- Closes the outer end of a drone's arm tube and carries a signal lamp there.
- Datum: the tube's end face, x outward. The tube is 40 mm across with a 1 mm wall.
- Two M3 locating screws enter level from both sides at x -7, through tube and clamp.
- LED board: 34 mm across, 3.2 mm centre hole, back face at x 9, about 0.7 W. Its 2.5 mm lead comes along the tube, 10 mm below the axis.
- A lens slips over the base. It seals by a 37 x 2 mm O-ring at x 4 and is held by an M3 screw on the axis.
- Rain and spray must not enter the lamp.
- 8,000 are needed each year.

This is a plug, a seal seat and a board post on one axis, so one moulding in glass-filled nylon does all three.

The plug reaches 13 mm into the tube and is 37.4 mm across in a 38 mm bore, so it goes in by hand. The side screws' 3.1 mm holes, drilled after moulding, then fix it. A 2.4 mm flange stops on the tube's end. Ahead of it a 37 mm step carries the O-ring.

The end wall is at x 7, and a central boss lifts the board 2 mm clear of it. The boss runs back inside the plug, which gives a 9 mm blind hole for a threaded insert without opening a leak path. The lead passes a 5 mm hole with a grommet.

The piece is hollow from behind, with most walls near 2.2 mm, so it cools fairly evenly. A flat on the flange takes the gate, and its stub stays clear of the lens.

The model, in build123d:

```python
"""Lamp base. The tube's end face, the brief's x 0, is at x = 46 here."""

import math
from functools import cache
from build123d import *

TUBE_D = 40
TUBE_WALL = 1
COVE = 0.8  # radius in the mouldings' inside corners, at the roots of walls, ribs and bosses
SNUG = {3: 3.1, 4: 4.2}  # holes in which a screw locates
MOUNT_TO = 46
LAMP_PIN_X = 39
LAMP_SEAT = 37
LAMP_BOARD_X = 55
LAMP_FLAT = 20  # on the base's flange: the gate's stub stays clear of the lens
LAMP_LEAD = (0, -10)
LAMP_GROMMET_D = 5
LAMP_WALL = 2.2


def rod(a, b, d, d_end=None):
    """A cylinder, or a cone, from a to b."""
    way = Vector(b) - Vector(a)
    at = Plane(a, z_dir=way)
    return Solid.make_cylinder(d / 2, way.length, at) if d_end in (None, d) else Solid.make_cone(d / 2, d_end / 2, way.length, at)


def lean(height, draft):
    return abs(height) * math.tan(math.radians(draft))


def inset(points, by):
    """An anticlockwise polygon with its sides moved inward."""
    out = []
    for a, b, c in zip(points[-1:] + points, points, points[1:] + points[:1]):
        n, m = (Vector(p[1] - q[1], q[0] - p[0]).normalized() for p, q in ((a, b), (b, c)))
        out.append(tuple(Vector(b) + (n + m) * (by / (1 + n.dot(m))))[:2])
    return out


def prism(points, z0, z1, draft=0, r=0):
    """An anticlockwise polygon at z0, with corners of radius r, that narrows toward z1."""
    ends, rings = [], []
    for z, by in ((z0, 0), (z1, lean(z1 - z0, draft))):
        rings.append([(*p, z) for p in inset(points, by)])
        face = Face(Wire.make_polygon(rings[-1]))
        ends.append(face.fillet_2d(r - by, face.vertices()) if r else face)
    if not draft:
        return Solid.extrude(ends[0], (0, 0, z1 - z0))
    if r:
        return Solid.make_loft([end.outer_wire() for end in ends], ruled=True)
    low, high = rings
    return Solid(Shell(ends + [Face(Wire.make_polygon([low[k - 1], low[k], high[k], high[k - 1]])) for k in range(len(low))])).fix()


def block(x0, x1, y0, y1, z0, z1, draft=0, r=0):
    (x0, x1), (y0, y1) = sorted((x0, x1)), sorted((y0, y1))
    return prism([(x0, y0), (x1, y0), (x1, y1), (x0, y1)], z0, z1, draft, r)


def cut(*tools):
    add(list(tools), mode=Mode.SUBTRACT)


@cache
def make_lamp_base(drilled=True):
    """Plugs the tube's end; its step carries the lens's O-ring."""
    plug, face = TUBE_D / 2 - TUBE_WALL - 0.3, LAMP_BOARD_X - 2
    with BuildPart() as base:
        with BuildSketch() as section:
            Polygon((MOUNT_TO - 13, 16.6), (MOUNT_TO - 13, plug - 0.6), (MOUNT_TO - 12, plug - 0.15), (MOUNT_TO, plug), (MOUNT_TO, 20.6), (MOUNT_TO + 2.4, 20.5), (MOUNT_TO + 2.4, LAMP_SEAT / 2),
                    (face, LAMP_SEAT / 2 - 0.05), (face, 4), (LAMP_BOARD_X, 3.9), (LAMP_BOARD_X, 2), (LAMP_BOARD_X - 9, 2), (LAMP_BOARD_X - 9, 0), (LAMP_BOARD_X - 11, 0), (LAMP_BOARD_X - 11, 3.8),
                    (face - LAMP_WALL, 4), (face - LAMP_WALL, 16.3), align=None)
            for corner, r in (((face - LAMP_WALL, 16.3), LAMP_WALL / 2), ((face - LAMP_WALL, 4), COVE), ((face, 4), COVE), ((MOUNT_TO + 2.4, LAMP_SEAT / 2), COVE), ((MOUNT_TO, plug), 0.3)):
                fillet(section.vertices().sort_by_distance(corner)[0], r)
        revolve(axis=Axis.X)
        cut(rod((MOUNT_TO, *LAMP_LEAD), (face, *LAMP_LEAD), LAMP_GROMMET_D), block(MOUNT_TO, face, -TUBE_D / 2, TUBE_D / 2, LAMP_FLAT, TUBE_D))
        if drilled:
            cut(rod((LAMP_PIN_X, -TUBE_D, 0), (LAMP_PIN_X, TUBE_D, 0), SNUG[3]))
    return base.part


result = make_lamp_base()
```
